The right crank of a belt-driven city bicycle turns the spindle and carries the front belt wheel. Heights are measured outward from the face that the belt wheel lies on.

- Spindle: a square of 12.65 mm at its end, 0.25 mm below the datum, widening inward by 2 degrees a side. An M8 x 1 bolt with a 19 mm head holds the crank on. The bearing's end is 17 mm below the datum.
- Belt wheel: five 6 mm screws on a 130 mm circle, through a web on the inner side of the datum.
- Pedal: 9/16 inch x 20 right-hand thread, 170 mm from the spindle; the foot presses 61 mm outboard of the pedal's seat.
- Load: 1,500 N on the pedal, the rider standing over a bump.
- A workshop must be able to pull the crank off.
- Rain and grit. 20,000 a year.

The foot presses well outboard, so the arm is twisted as well as bent. I forge arm, hub and five-armed spider as one piece in 6061-T6.

An arm 12.5 mm thick that tapers from 32 to 22 mm wide would be narrower than the hub and the pedal's eye, and meet both in sharp inner corners. At its narrow end the twist of 105 N m gives about 130 MPa of shear, equal to some 220 MPa of tension against a yield of 240, and a crack would start there. A radius of 3 mm doesn't fit all round, because the eye would stand only 3 mm proud of the arm, under a rounded rim.

So I make the arm wider than both, from 38 mm at the hub to 30 mm at the eye, and let it run past their middles. It thickens from 12.7 to 15.3 mm on the way, and reaches the eye's rim 0.4 mm below its face. This costs about 55 g. At the hub the arm bends with 1,500 N x 152 mm / 2,690 mm³ = 85 MPa. The twist gives about 65 MPa of shear, equal to some 115 MPa of tension. That is about half the yield, but bumps come again and again, so the crank still needs a fatigue test.

The spider's arms would also leave sharp corners beside the arm and between each other. Webs 4 mm thick fill them, with a radius of 3 mm.

The hub reaches 14 mm inward, for a long grip on the square, and stops 3 mm short of the bearing. The square is cut 0.02 mm under size, so it draws up tight. Outside the bolt's seat, an M22 x 1 thread takes a standard puller. The spider's arms are 7 mm thick and lie flat on the datum, with 6.6 mm holes.

CAD program (CadQuery, mm):

```python
"""Crank right."""

from math import radians, tan
import cadquery as cq

DRAFT, TIGHT = 3, 0.02  # forging draft; how much a seat is smaller than what is pressed into it
PITCH = {22: 1}
PEDAL_THREAD = 14.3
CRANK_L = 170
CRANK_Y = 64
SPIDER_PCD = 130
SPIDER_T = 7
SQUARE, SQUARE_TAPER, SPINDLE_END = 12.65, 2, 127.5 / 2  # JIS square taper

SPIDER = range(36, 360, 72)
CRANK_PARTING, CRANK_BOSS, CRANK_EYE, BOLT_SEAT = 4, 14, 17, 2
PULLER_D, PULLER_DEPTH = 22, 11  # M22 x 1 for a crank puller, ISO 6695


def slab(profile, up, down, edge, draft=DRAFT, over=None):
    """A forged or moulded block: it tapers both ways from the parting at its face, and has rounded edges. It stays below what lies over it."""
    parting = cq.Workplane(origin=(0, 0, CRANK_PARTING)).placeSketch(profile)
    upper = parting.extrude(up, taper=draft)
    if over is not None:
        upper = upper.cut(over)
    upper = upper.faces(">Z").edges().fillet(edge)
    lower = parting.extrude(-down, taper=draft).faces("<Z").edges().fillet(edge)
    return upper.union(lower)


def crank_forging():
    """z runs outward from the face that the pulley lies on."""
    # The arm is wider than the hub and the eye and runs past their middles, so that it meets neither in a sharp inner corner.
    arm = (
        cq.Sketch()
        .polygon([(-4, -19), (CRANK_L + 4, -15), (CRANK_L + 4, 15), (-4, 19), (-4, -19)])
        .vertices()
        .fillet(8)
    )
    # Its outer face rises almost to the pedal's seat.
    over_arm = (
        cq.Workplane("XZ")
        .polyline([(-10, CRANK_BOSS), (CRANK_L + 10, CRANK_EYE), (CRANK_L + 10, 20), (-10, 20)])
        .close()
        .extrude(30, both=True)
    )
    boss = cq.Sketch().circle(36 / 2)
    eye = cq.Sketch().push([(CRANK_L, 0)]).circle(28 / 2)
    leg = cq.Sketch().polygon([(8, -11), (73, -8), (73, 8), (8, 11), (8, -11)]).vertices(">X").fillet(7)

    forging = (
        slab(arm, CRANK_EYE - CRANK_PARTING, 2.5, 2.4, 5, over_arm)
        .union(slab(boss, CRANK_BOSS - CRANK_PARTING + 1, CRANK_BOSS + CRANK_PARTING, 2))
        .union(slab(eye, CRANK_EYE - CRANK_PARTING, 3, 2))
    )
    spider_leg = slab(leg, SPIDER_T - CRANK_PARTING, CRANK_PARTING, 1.5)
    for a in SPIDER:
        forging = forging.union(spider_leg.rotate((0, 0, 0), (0, 0, 1), a))

    # Webs put a radius of 3 in the corners beside the arm, and in those between the spider's legs.
    beside_arm = (
        cq.Sketch()
        .polygon([(30, 8), (62, 8), (62, 15), (46, 20), (54, 31), (48, 33), (30, 20), (30, 8)])
        .vertices(">>X[1]")
        .fillet(3)
    )
    between_legs = (
        cq.Sketch()
        .polygon([(12, -8), (22, -14), (27, -9), (21, 0), (27, 9), (22, 14), (12, 8), (12, -8)])
        .vertices(">>X[1]")
        .fillet(3)
    )
    web = slab(beside_arm, 2, 2, 1)
    forging = forging.union(web).union(web.mirror("XZ"))
    leg_web = slab(between_legs, 2, 2, 1)
    for a in range(72, 360, 72):
        forging = forging.union(leg_web.rotate((0, 0, 0), (0, 0, 1), a))
    return forging


def square_at(z):
    """Across the flats of the spindle, at a height in the crank."""
    return SQUARE + 2 * (SPINDLE_END - CRANK_Y - z) * tan(radians(SQUARE_TAPER))


def square_taper(first, last, less=0):
    sections = [
        cq.Sketch()
        .rect(square_at(z) - less, square_at(z) - less)
        .vertices()
        .fillet(2)
        .moved(cq.Location((0, 0, z)))
        for z in (first, last)
    ]
    return cq.Workplane().placeSketch(*sections).loft(ruled=True)


boss_top = cq.Workplane(origin=(0, 0, CRANK_BOSS + 1))
core = boss_top.circle((PULLER_D - PITCH[PULLER_D]) / 2).extrude(-(CRANK_BOSS + 1 - BOLT_SEAT))
puller = cq.Workplane(origin=(0, 0, CRANK_BOSS + 1)).circle(PULLER_D / 2).extrude(-PULLER_DEPTH)
pedal = cq.Workplane(origin=(CRANK_L, 0, 0)).circle(PEDAL_THREAD / 2).extrude(CRANK_EYE)
bolts = (
    cq.Workplane()
    .polarArray(SPIDER_PCD / 2, SPIDER[0], 360, len(SPIDER))
    .circle(6.6 / 2)
    .extrude(SPIDER_T)
)
hole = square_taper(-CRANK_BOSS, BOLT_SEAT, TIGHT)

result = crank_forging().cut(core).cut(puller).cut(pedal).cut(bolts).cut(hole)
```
